- Upper body cover of a quadcopter; keeps the battery down and carries the antenna holder.
- Datum: aircraft centre, arms' underside; y aft, z up, mm.
- The cover's rim, z = −0.7, hangs over the lower shell's lip: 80.2 wide, y −64.15 to 45.15, top z = 1.6. The shell's rear tab, 14.2 wide, rises to z = 8 and closes the latch's way from below.
- Arms, 8 wide, z 0 to 3, leave on the diagonals.
- Screws rise through a plate, top z = 5, at (±36, ±14).
- Battery 57 x 24.5, underside z = 14.5, enters from the rear. Key on its +x side: 1.5 proud, 3 high, centred at z = 24. Latch below: 13.6 wide, from z = 10; it dips 2 mm to free the battery.
- Antenna holder on top, z = 44: screws (±8, −41), cable (0, −46.6). Its two tabs, 7 x 1.6, drop into the nose at (±11, −62), z 3.5 to 7.5.
- A 915 MHz antenna sticks inside the nose.
- Blades sweep radius 105.5 about (±120, ±120) above z = 17.
- A tumble throws the battery up with 42 N.
- 3,000 a year.

An antenna inside rules out metal, and a knock-prone cover wants a tough plastic: PC-ABS, moulded, with walls of 1.1 mm at the rim and the flat roof, and 1.3 to 1.6 mm where the facets lean. The facets lean inward going up, so the shell draws off its core. Only the battery's window cannot be drawn that way, and one slide at the rear forms it. The window leaves 0.5 mm round the pack and has a notch for the key on one side, so a pack turned over does not enter. Its lower part lets the latch through.

Four ribs under the roof end 0.3 mm above the pack and share the 42 N. The four screw bosses stand on the plate and are tied to the walls by small ribs. The holder's two screw holes are blind, so water cannot follow the screws inside.

Short spouts cover the arms' roots out to radius 72 and stay below the blades, at z = 4.4. Their channels lean 3°, because cavity and core shut on each other there.

The part in CadQuery (millimetres):

```python
"""Canopy."""

import math
import cadquery as cq

ARM_T = 3
PLATE_T = 2
PLATE_TOP = ARM_T + PLATE_T
TAPPER_PILOT = 1.8
BOSS_D = 4.6
CORNER_R, ROOT_R = 0.7, 0.5  # radii inside the mouldings: between walls, and at the roots of bosses and in channels
WALL, DRAFT, SEAM = 1.1, 1, -0.7
SHOULDER = 41
RIDGE_TOP = 44
CANOPY = [(SEAM, [(21.8, -65.5, 3), (41.5, -43, 3), (41.4, -24, 0), (41.6, -13, 0), (41.5, 46.5, 4)]),
          (3.4, [(21.7, -65.4, 3), (41.4, -42.9, 3), (41.3, -24, 0), (41.5, -13, 0), (41.4, 46.4, 4)]),
          (4.8, [(21, -64, 3), (40.3, -42.6, 4), (40.2, -24, 0), (40.4, -13, 0), (40.3, 45.3, 4)]),
          (8, [(19.5, -60.3, 4), (39.2, -42.6, 7), (39.3, -24, 0), (39.8, -13, 0), (39.6, 44.6, 4)]),
          (14, [(18.5, -58, 4), (37.4, -42.6, 9), (37.6, -24, 0), (38.7, -13, 0), (38.2, 42.9, 6)]),
          (SHOULDER, [(18, -51, 4), (31, -41.5, 9), (31.2, -22, 0), (34.4, -13, 0), (32.8, 36.4, 7)])]
SHOULDER_R = 2
SPOUT_R = 0.8
RIDGE = [(SHOULDER - 1, [(15, -50.4, 3), (26, -41, 6), (27, 33.5, 3)]), (RIDGE_TOP, [(9, -49.6, 3), (12.5, -44, 6), (11, 30.5, 3)])]
SPOUT_FROM = 50
SPOUT_END = 72
SPOUT_W = 11
SPOUT_TOP = 4.4
SPOUT_BAND = 66
SHUT_OFF, ARM_WAY_W, ARM_WAY_TOP = 3, 8.6, 3.2  # the spouts' channels lean by this angle; the arm's room under the spout's roof
CANOPY_SCREWS = [(x, y) for x in (-36, 36) for y in (-14, 14)]
CANOPY_HOLE_TOP = 15
HOLDER_BOTTOM = 7.5
HOLDER_BACK = [(-61, HOLDER_BOTTOM), (-58.3, 14), (-50.2, RIDGE_TOP)]
HOLDER_HOLE_DEPTH = 6
HOLDER_SCREWS = [(-8, -41), (8, -41)]
HOLDER_TAB_X, HOLDER_TAB_W, HOLDER_TAB_T, HOLDER_TAB_H = 11, 7, 1.6, 4
COAX_AT, COAX_HOLE = (0, -46.6), 3
PACK_W = 57
PACK_H = 24.5
PACK_PLAY = 0.3
WINDOW_PLAY = 0.5
KEY_Z, KEY_H, KEY_T = 9.5, 3, 1.5  # a rib along the pack's right side, from its underside
TRAY_TOP = 14.5
TONGUE_W = 10
TONGUE_PLAY = 0.5
HOOK_SPAN = 13.6
HOOK_TOP = 11.5
TONGUE_WAY = HOOK_SPAN + 2 * TONGUE_PLAY
PACK_RIB_PITCH, PACK_RIB_L = (40, 40), 20


def rounded(corners):
    """A face through corners (x, y, radius)."""
    face = cq.Face.makeFromWires(cq.Wire.makePolygon([cq.Vector(x, y, 0) for x, y, _ in corners], close=True))
    for x, y, r in corners:
        if r:
            corner = min(face.Vertices(), key=lambda v: math.hypot(v.X - x, v.Y - y))
            face = face.fillet2D(r, [corner])
    return face


def outline(half, inset=0):
    """A symmetric outline from its right half, drawn in by inset."""
    ring = half + [(-x, y, r) for x, y, r in half[::-1]]
    corners = []
    for a, b, c in zip(ring[-1:] + ring, ring, ring[1:] + ring[:1]):
        m, n = (cq.Vector(p[1] - q[1], q[0] - p[0], 0).normalized() for p, q in ((a, b), (b, c)))
        at = cq.Vector(b[0], b[1], 0) + (m + n) * (inset / (1 + m.dot(n)))
        corners.append((at.x, at.y, b[2] and b[2] - inset))
    return rounded(corners)


def faceted(levels, inset=0, lift=0):
    """A solid with straight facets between levels."""
    wires = [outline(half, inset).outerWire().moved(cq.Location((0, 0, z + lift))) for z, half in levels]
    return cq.Workplane(obj=cq.Solid.makeLoft(wires, True).clean())


def peg(d, z0, z1, draft=DRAFT):
    """A round boss or core pin: d across at z0, tapering toward z1."""
    tip = d / 2 - abs(z1 - z0) * math.tan(math.radians(draft))
    return cq.Solid.makeCone(d / 2, tip, abs(z1 - z0), cq.Vector(0, 0, z0), cq.Vector(0, 0, z1 - z0))


def block(x, y, z0, z1, draft=DRAFT):
    """A rib or pocket between x[0], x[1] and y[0], y[1] at z0, tapering toward z1."""
    e = abs(z1 - z0) * math.tan(math.radians(draft))

    def ring(z, e):
        points = [(x[0] + e, y[0] + e, z), (x[1] - e, y[0] + e, z), (x[1] - e, y[1] - e, z), (x[0] + e, y[1] - e, z)]
        return cq.Wire.makePolygon([cq.Vector(*p) for p in points], close=True)

    return cq.Solid.makeLoft([ring(z0, 0), ring(z1, e)], True)


def channel(x, width, floor, mouth):
    """The room of a spout's channel along x: that wide at its floor, with round corners, and opening toward its mouth."""
    room = block(x, span(width), floor, mouth, -SHUT_OFF)
    return cq.Workplane(obj=room).edges(">Z and |X").fillet(ROOT_R).val()


def span(width):
    return -width / 2, width / 2


def placed(places, solid):
    """A copy of the solid at each of the places on a workplane."""
    return places.eachpoint(lambda loc: solid.moved(loc))


def spouts():
    return cq.Workplane("XY").polarArray(0, 45, 360, 4)


def points(places):
    return cq.Workplane("XY").pushPoints(places)


def canopy_outside():
    spout = cq.Workplane(obj=block((SPOUT_FROM, SPOUT_END), span(SPOUT_W), SEAM, SPOUT_TOP)).edges(">Z and |X").fillet(SPOUT_R).val()
    band = block((SPOUT_BAND - 0.5, SPOUT_BAND + 0.5), span(SPOUT_W - 3), SPOUT_TOP + 0.1, SPOUT_TOP - 0.2)
    return (
        faceted(CANOPY)
        .edges(">Z").fillet(SHOULDER_R)
        .union(faceted(RIDGE))
        .union(placed(spouts(), spout))
        .cut(placed(spouts(), band))
    )


def canopy_room():
    """The hollow under the canopy, less its bosses and ribs."""
    crease = CANOPY[1][0] - WALL
    room = (
        faceted(CANOPY, WALL, -WALL)
        .edges(">Z").fillet(SHOULDER_R - WALL)
        .edges().filter(lambda e: all(abs(p.z - crease) < 1e-4 for p in (e.startPoint(), e.endPoint()))).fillet(CORNER_R)
        .union(faceted(RIDGE, WALL, -WALL))
        .union(placed(spouts(), channel((SPOUT_FROM - 3, SPOUT_END + 0.5), ARM_WAY_W, ARM_WAY_TOP, SEAM - WALL)))
        .cut(placed(points(CANOPY_SCREWS), peg(BOSS_D - 0.3, PLATE_TOP, SHOULDER, -0.5)))
        .union(placed(points(CANOPY_SCREWS), peg(TAPPER_PILOT + 0.05, PLATE_TOP, CANOPY_HOLE_TOP, 0.5)))
    )
    for x, y in CANOPY_SCREWS:
        rib = block(sorted((x + math.copysign(1.5, x), x + math.copysign(5, x))), (y - 0.5, y + 0.5), PLATE_TOP + 0.5, CANOPY_HOLE_TOP + 3, -0.5)
        room = room.cut(cq.Workplane(obj=rib))
    roots = [cq.Vector(x, y, RIDGE_TOP - WALL) for x, y in HOLDER_SCREWS]
    pack_rib = block(span(1), span(PACK_RIB_L), RIDGE_TOP, TRAY_TOP + PACK_H + PACK_PLAY)
    return (
        room
        .cut(placed(points(HOLDER_SCREWS), peg(BOSS_D, RIDGE_TOP, RIDGE_TOP - HOLDER_HOLE_DEPTH - WALL)))  # blind, so that no water follows the screws
        .edges("%CIRCLE").filter(lambda e: any((e.arcCenter() - root).Length < 1e-3 for root in roots)).fillet(ROOT_R)
        .cut(placed(cq.Workplane("XY").rarray(*PACK_RIB_PITCH, 2, 2), pack_rib))  # they hold the battery down
    )


def holder_tabs(play=0):
    """They drop into the canopy's nose and take a knock on the antenna"""
    back = HOLDER_BACK[0][0]
    tab = block(span(HOLDER_TAB_W + 2 * play), (back - HOLDER_TAB_T - play, back + play), HOLDER_BOTTOM + play, HOLDER_BOTTOM - HOLDER_TAB_H - play)
    return placed(points([(-HOLDER_TAB_X, 0), (HOLDER_TAB_X, 0)]), tab)


def battery_window():
    plane = cq.Workplane("XZ", origin=(0, 32, 0))
    window = (
        plane.center(0, TRAY_TOP + PACK_H / 2)
        .rect(PACK_W + 2 * WINDOW_PLAY, PACK_H + 2 * WINDOW_PLAY)
        .extrude(-60)
        .edges("|Y").fillet(2)
    )
    # the pack's key passes on this side only
    window = window.union(plane.center(PACK_W / 2, TRAY_TOP + KEY_Z).rect(2 * (KEY_T + WINDOW_PLAY), KEY_H + 2 * WINDOW_PLAY).extrude(-60))
    for width, top in ((TONGUE_W + 2 * TONGUE_PLAY, TRAY_TOP), (TONGUE_WAY, HOOK_TOP + TONGUE_PLAY)):  # the way for the latch's tongue and its hooks
        window = window.union(plane.center(0, (top - 2) / 2).rect(width, top + 2).extrude(-60))
    return window


canopy = (
    canopy_outside()
    .cut(canopy_room())
    .cut(placed(points(HOLDER_SCREWS), peg(TAPPER_PILOT + 0.05, RIDGE_TOP, RIDGE_TOP - HOLDER_HOLE_DEPTH, 0.5)))
    .cut(placed(points([COAX_AT]), peg(COAX_HOLE, RIDGE_TOP, RIDGE_TOP - WALL)))
    .cut(holder_tabs(0.2))
    .cut(battery_window())
)

result = canopy
```
